- The place where the front hand carries a long fruit picker.
- It sits on a round aluminium tube of 24 mm. Datum: the front face of the rear grip, which is about 30 mm across and which the sleeve touches. Ahead of that face the tube is bare for more than 1 m.
- A gloved hand is up to 110 mm across.
- The hand lifts with about 60 N and must neither slip along it nor feel a hard edge.
- It goes on over the tube's plain end, without glue.
- Wet hands, sun and rain.
- Yearly need: 50,000.

A soft grip that holds itself on the tube suggests an elastomer, so this is a TPE moulding. Its bore is 23 mm and stretches about 4% over the 24 mm tube; that tension replaces glue.

It is 128 mm long, and the crests of its end beads stand 118 mm apart, so a gloved hand fits between them. The body is moulded at 29.2 mm and grows to 30 mm on the tube, level with the grip behind it. A bead at each end, about 32 mm across as moulded, tells the hand where to stop and resists sliding.

The mould parts lengthwise round a long core, and air blows the sleeve off it. That asks for a plain bore and a fairly even wall, here about 3 mm in the body and 5 mm at the beads.

The part in FreeCAD (millimetres):

```python
"""Sleeve."""

import FreeCAD as App
import Part
from FreeCAD import Vector

POLE_D = 24
SLEEVE_L, SLEEVE_D, SLEEVE_BEAD = 128, 29.2, 32.4  # as moulded; the body is 30 across on the tube
REAR_CREST, REAR_BEAD_L, FRONT_CREST, FRONT_BEAD_L = 7, 18, 3, 11  # from the sleeve's ends
SLEEVE_BORE = POLE_D - 1  # as moulded; stretched 4% over the tube

bore, body, bead = SLEEVE_BORE / 2, SLEEVE_D / 2, SLEEVE_BEAD / 2

inside = Part.makePolygon([
    Vector(body, 0, SLEEVE_L),
    Vector(bore, 0, SLEEVE_L),
    Vector(bore, 0, 0),
    Vector(body, 0, 0),
])
rear_bead = Part.BSplineCurve()
rear_bead.interpolate(
    Points=[Vector(body, 0, 0), Vector(bead - 0.3, 0, REAR_CREST), Vector(body, 0, REAR_BEAD_L)],
    InitialTangent=Vector(1, 0, 2),
    FinalTangent=Vector(0, 0, 1),
)
outside = Part.makeLine(Vector(body, 0, REAR_BEAD_L), Vector(body, 0, SLEEVE_L - FRONT_BEAD_L))
front_bead = Part.BSplineCurve()
front_bead.interpolate(
    Points=[
        Vector(body, 0, SLEEVE_L - FRONT_BEAD_L),
        Vector(bead, 0, SLEEVE_L - FRONT_CREST),
        Vector(body, 0, SLEEVE_L),
    ],
    InitialTangent=Vector(0, 0, 1),
    FinalTangent=Vector(-2, 0, 1),
)

profile = Part.Wire(inside.Edges + [rear_bead.toShape(), outside, front_bead.toShape()])
sleeve = Part.Face(profile).revolve(Vector(0, 0, 0), Vector(0, 0, 1), 360)

result = sleeve
Part.show(result)
```
